Under pressure, the arched rubber membrane of a soft finger would swell sideways like a balloon. A reinforcement in its inner face has to prevent that and still let it grow longer. Positions are from the finger's root end.

- The membrane has a flat flange, 152 × 10 mm and 0.75 thick, bonded to rims 1.75 mm wide.
- Its hollow is 6.5 mm wide and 5 high, with a round crown of R3.25. It runs from 29 to 146, has round ends, and its lip is rounded R0.5.
- Hoop load: 130 kPa × 3.25 mm = 0.42 N/mm.
- Along the finger the crown lengthens by about a fifth, and the reinforcement must hardly resist.
- Water must not creep out along it to the finger's edge.
- Rubber has to flow through it in the mould.
- Sixty a year.

The two directions ask for opposite things, so the mesh is a one-way net. Nylon monofilament of 0.1 mm at a pitch of 1 mm runs across the finger, and only fine elastane runs along it. At an estimated 600 MPa each thread bears about 4.7 N. On the stretched crown the threads lie 1.2 mm apart, so the net bears about 3.9 N/mm, nine times the hoop load.

Cut flat and pushed into the mould, the net would wrinkle at the round ends. It is draped over a form of the arch and heat-set, so it drops onto the mould's core in its final shape, 0.25 mm thick.

It lines the whole hollow and runs out over the flange, where the bond on the rims anchors the threads. The rubber is silicone, which hardly sticks to bare nylon, so the net is primed for it before moulding. It stops 0.4 mm short of the membrane's edge all round, so that rubber seals the threads' ends.

The model, in build123d:

```python
"""Hoop mesh. It lines the whole membrane, which is pressed through it. Its threads are anchored in the bond on the rims, and end short of the edge, so that no water creeps out along them."""

from build123d import *

FINGER_L, FINGER_W = 152, 10
RIBBON_T = 2  # the ribbon is the strip under the membrane; its rims, and so the mesh's underside, lie at Z = 2
ARCH_H = 5
ARCH_FROM = 26
ARCH_TO = 149
ARCH_END, ARCH_LIP_R = 3, 0.5  # the wall of its round ends, and the edge of its hollow
MESH_T, MESH_MARGIN = 0.25, 0.4
CHANNEL_W = 6.5
ARCH_R = CHANNEL_W / 2
ARCH_Z = RIBBON_T + ARCH_H - ARCH_R
ALONG = (Align.MIN, Align.CENTER, Align.MIN)


def arch(radius, start, end):
    """A ridge that stands on the level of the ribbon's rims, round on top and at both ends."""
    middle = Plane(Pos((start + end) / 2, 0, ARCH_Z))
    with BuildPart(mode=Mode.PRIVATE) as ridge:
        with BuildSketch(middle) as half:
            SlotOverall(end - start, 2 * radius)
            split(bisect_by=Plane.XZ, keep=Keep.BOTTOM)
        revolve(half.sketch, Axis(middle.origin, middle.x_dir), 180)
        with BuildSketch(middle) as legs:
            SlotOverall(end - start, 2 * radius)
        extrude(legs.sketch, RIBBON_T - ARCH_Z)
    return ridge.part


margin = MESH_MARGIN
wall = MESH_T
end_wall = MESH_T
foot_r = ARCH_LIP_R - MESH_T

start, end = ARCH_FROM + ARCH_END, ARCH_TO - ARCH_END
outside, hollow = arch(ARCH_R + wall, start - end_wall, end + end_wall), arch(ARCH_R, start, end)
with BuildPart() as skin:
    with Locations((margin, 0, RIBBON_T)):
        Box(FINGER_L - 2 * margin, FINGER_W - 2 * margin, wall, align=ALONG)
    add(outside)
    fillet(skin.faces().filter_by(Plane.XY).sort_by(Axis.Z)[-1].inner_wires()[0].edges(), foot_r)
    add(hollow, mode=Mode.SUBTRACT)
    fillet(skin.faces().sort_by(Axis.Z)[0].inner_wires()[0].edges(), ARCH_LIP_R)

result = skin.part
```
